One frame must carry five servos and two circuit boards in a model tank; 500 a year. Datum: hull centreline, belly, 89 mm behind the hull's front edge; (x rear, y right, z up), mm.

- Hull bosses: x -22 and 8, y ±13.5, top z 6.4, for 1.7 screws.
- Four servos lie back to back, cases z 1.8 to 10.2. Ears' inner faces y ±10.8; 1.4 screws at z 6, x -69.8, -45.8, 21.3, 45.3. Leads leave the cases' ends at x -47.8 and 23.3, y ±2.6, z 6.
- Turret servo: upright, base z 11.1, ears z 21.6, screws x -4.7 and 19.3.
- Control board, z 21.6: screws (-31, -22), (-31, 11), (-10.2, 11); rest (3, -9).
- Power board, z 13.2: screws (21.3, -8), (47.4, 8.8); rests (24.4, 8.8), (44, -8.8). Solder tails hang below.
- Speaker bracket: 1.4 screws, z 11.8, y 0, x -69.8 and -45.8.

Walls: y ±25. Beyond y ±15, use only x -35 to -19 and -5 to 11. Each servo stalls at 70 N mm.

Screws enter this frame from above and from both sides, and the servos sit under a roof. A mould would need slides for only 500 a year, so I print it in nylon powder, PA12.

A 1.2 mm deck spans each pair of lying servos, 0.4 mm above their cases. At its ends, 3.6 mm wide beams come down between the ears. Each beam is 21.6 mm long, so its two ends are the seats for opposite servos. Below z 8 its middle 10 mm is open, to let the servos' leads through. Rails, 2.4 mm wide and 5.4 mm high, join the two decks, and four 1.4 mm lugs rest on the hull's bosses.

Posts rise to each board's height and to the turret servo's ears. The one at y -22 stands on an arm at x -31, inside the free zone. The rear deck has a 13.2 mm wide window, because the power board lies only 1.4 mm above it and its solder tails need room. Pilot holes are 1.1 and 1.35 mm for the two screw sizes.

The part in build123d (millimetres):

```python
"""Inner frame. Carries the five servos and both boards."""

from build123d import *

LEFT, RIGHT = -1, 1
SIDES = {LEFT: "left", RIGHT: "right"}
BOSS_TOP = 6.4
FRAME_SCREWS = [(x, y) for x in (-22, 8) for y in (-13.5, 13.5)]
TAPPING_PILOT, TAPPING_CLEAR = 1.35, 1.9  # for 1.7 mm tapping screws
SMALL_PILOT = 1.1
CORNERS = {"front": (-52, 6, -1, 0, 1), "rear": (27.5, 30.5, 1, 4, 3)}
SERVO_EAR = (10.5, 11.5)
SERVO_HOLES = (-6.2, 17.8)
SERVO_Y, SERVO_Z = 0.3, 6
TURRET_X = 1.5
TURRET_Z = 11.1
SMALL_DEPTH = 3.8
DECK, DECK_HALF = (10.6, 11.8), SERVO_Y + SERVO_EAR[0]
FRAME_LUG, DECK_WINDOW = 1.4, 13.2
CONTROL_Z, POWER_Z = 21.6, 13.2
CONTROL_SCREWS, CONTROL_RESTS = [(-31, -22), (-31, 11), (-10.2, 11)], [(3, -9)]
POWER_SCREWS, POWER_RESTS = [(21.3, -8), (47.4, 8.8)], [(24.4, 8.8), (44, -8.8)]
UP = (Align.CENTER, Align.CENTER, Align.MIN)
DOWN = (Align.CENTER, Align.CENTER, Align.MAX)
EAR_X = {end: [x + way * hole for hole in SERVO_HOLES] for end, (x, _, way, _, _) in CORNERS.items()}
TURRET_EARS = [TURRET_X + hole for hole in SERVO_HOLES]

low, top = DECK
rail, beam = 2.4, 3.6
with BuildPart() as frame:
    # A deck over each pair of servos, with a beam for their ears at either end
    for ears in EAR_X.values():
        with Locations((sum(ears) / 2, 0, low)):
            Box(abs(ears[1] - ears[0]), 2 * DECK_HALF, top - low, align=UP)
        with Locations(*[(x, 0, top) for x in ears]):
            Box(beam, 2 * DECK_HALF, top - SERVO_Z + 2, align=DOWN)
        with Locations(*[(x, 0, 0) for x in ears]):
            Box(beam, 10, SERVO_Z + 2, align=UP, mode=Mode.SUBTRACT)
    # A window under the power board, for the tails of its headers and capacitor
    with Locations((sum(EAR_X["rear"]) / 2, 0, low)):
        Box(SERVO_HOLES[1] - SERVO_HOLES[0] - beam, DECK_WINDOW, top - low, align=UP, mode=Mode.SUBTRACT)
    # Rails between the decks, cross bars, and lugs that sit on the tub's bosses
    start, stop = EAR_X["front"][0], EAR_X["rear"][0]
    with Locations(*[((start + stop) / 2, side * (DECK_HALF - rail / 2), BOSS_TOP) for side in SIDES]):
        Box(stop - start, rail, top - BOSS_TOP, align=UP)
    with Locations(*[(x, 0, TURRET_Z) for x in TURRET_EARS]):
        Box(beam + 3, 2 * DECK_HALF, 2, align=DOWN)
    with BuildSketch(Plane.XY.offset(BOSS_TOP)):
        with Locations(*[(x, y * 0.92) for x, y in FRAME_SCREWS]):
            SlotOverall(6.6, 4.4, rotation=90)
    extrude(amount=FRAME_LUG)
    # Posts for the turret servo and the boards
    with Locations(*[(x, 0, TURRET_Z) for x in TURRET_EARS]):
        Box(beam, 6, SERVO_EAR[0], align=UP)
    for x, y in CONTROL_SCREWS + CONTROL_RESTS:
        with Locations((x, y, top - 3)):
            Cylinder(2, CONTROL_Z - top + 3, align=UP)
        if abs(y) > DECK_HALF + 1:
            with Locations((x, (y - DECK_HALF) / 2, top)):
                Box(3, abs(y) - DECK_HALF + 1, 3, align=DOWN)
    with Locations(*[(x, y, POWER_Z) for x, y in POWER_RESTS]):
        Cylinder(1.9, POWER_Z - low, align=DOWN)
    with Locations(*[(x, y, POWER_Z) for x, y in POWER_SCREWS]):
        Cylinder(1.8, 5.6, align=DOWN)
    # Screw holes
    with Locations(*[(x, y, BOSS_TOP + FRAME_LUG) for x, y in FRAME_SCREWS]):
        Hole(TAPPING_CLEAR / 2, depth=FRAME_LUG)
    with Locations(*[(x, y, CONTROL_Z) for x, y in CONTROL_SCREWS], *[(x, y, POWER_Z) for x, y in POWER_SCREWS]):
        Hole(TAPPING_PILOT / 2, depth=4.8)
    with Locations(*[(x, 0, TURRET_Z + SERVO_EAR[0]) for x in TURRET_EARS], *[(x, 0, top) for x in EAR_X["front"]]):
        Hole(SMALL_PILOT / 2, depth=SMALL_DEPTH)
    with Locations(*[Plane(origin=(x, side * DECK_HALF, SERVO_Z), z_dir=(0, side, 0)) for ears in EAR_X.values() for x in ears for side in SIDES]):
        Hole(SMALL_PILOT / 2, depth=SMALL_DEPTH)

result = frame.part
```
